Between each track wheel and its fixed axle we need a hub that turns on two sealed bearings. The same hub serves all four wheels of a robot, so the yearly number is 240.

Measured outward from the hull's face, the bearings (30 × 42 × 7) lie at 12 to 19 and 59 to 66. The plastic wheel slides on from outside. Its bore is tapered: 58.2 at 74, widening to 59.5 at 12.

A flat ring lies against the hub's outer end at 70. Six M4 screws on a 50 circle pass through wheel and ring into the hub. On the front wheels the ring has a spigot of 41.95, 2 long, that has to be centred.

The track loads the wheel with up to 950 N at 40. Hosing and mud are normal.

What matters is that both bearings sit in line and that the wheel can't wobble on its taper. A turned hub in 6061 does this; the six threads are drilled afterwards.

Both bearing seats are 41.99, a light press. Between them the bore drops to 38, which leaves shoulders 2 high that keep the outer rings 40 apart. The outer seat runs on to the end face, where it also centres the ring's spigot.

Outside, the hub touches the wheel only near its ends. The inner land is 59 and the outer one 58, so they follow the taper with 0.3 to 0.6 of play. Between them the hub is waisted to 44, with a 3 mm wall, to save weight.

The outer land is 15 long, enough to hold the M4 threads.

The part in FreeCAD (millimetres):

```python
"""Wheel hub."""

import math

import FreeCAD as App
import Part
from FreeCAD import Vector

TIGHT = 0.01
PITCH = {2: 0.4, 2.5: 0.45, 3: 0.5, 4: 0.7, 5: 0.8, 6: 1, 8: 1.25, 10: 1.5}
UP = Vector(0, 0, 1)
STUB = dict(bearings=(12, 59))
HUB = dict(d=58, z=(12, 70), pcd=50, screws=6)
WHEEL_BEARING = (30, 42, 7)


def sin(degrees):
    return math.sin(math.radians(degrees))


def cos(degrees):
    return math.cos(math.radians(degrees))


def polar(radius, angle):
    return radius * cos(angle), radius * sin(angle)


def ring_of(pcd, count, start=0):
    return [polar(pcd / 2, start + 360 * k / count) for k in range(count)]


def on(z, points):
    return [Vector(x, y, z) for x, y in points]


def seats(bearing, tight=TIGHT):
    """A bearing's shaft seat, housing bore and width."""
    return round(bearing[0] + TIGHT, 2), round(bearing[1] - tight, 2), bearing[2]


def tap_depth(m):
    return 2 * m + 1.5


def half_section(*corners):
    """The half section of a round piece, from corners (diameter, z) or (diameter, z, chamfer)."""
    points, line = [Vector(c[0] / 2, 0, c[1]) for c in corners], []
    for k, (corner, point) in enumerate(zip(corners, points)):
        if len(corner) > 2:
            for other in (points[k - 1], points[(k + 1) % len(points)]):
                line.append(point + (other - point).normalize() * corner[2])
        else:
            line.append(point)
    return Part.Face(Part.makePolygon(line + line[:1]))


def drill(shape, points, out, d, depth):
    return shape.cut([Part.makeCylinder(d / 2, depth, point, out * -1) for point in points])


def tap(shape, points, out, m, depth=None):
    """A blind thread, with the tap drill's hole two pitches deeper."""
    depth = depth or tap_depth(m)
    shape = drill(shape, points, out, m, depth)
    return drill(shape, points, out, round(m - PITCH[m], 2), depth + 2 * PITCH[m])


WHEEL_SCREWS = ring_of(HUB["pcd"], HUB["screws"])


def make_wheel_hub():
    (z0, z1), (_, seat, width) = HUB["z"], seats(WHEEL_BEARING)
    d, shoulder = HUB["d"], STUB["bearings"][1]
    section = half_section((seat, z0, 0.5), (d + 1, z0, 0.5), (d + 1, z0 + 10), (seat + 2, z0 + 10), (seat + 2, z1 - 15), (d, z1 - 15),
                           (d, z1, 0.5), (seat, z1, 0.5), (seat, shoulder), (seat - 4, shoulder),
                           (seat - 4, z0 + width), (seat, z0 + width))
    hub = section.revolve(Vector(0, 0, 0), UP, 360)
    return tap(hub, on(z1, WHEEL_SCREWS), UP, 4)


result = make_wheel_hub()
Part.show(result)
```
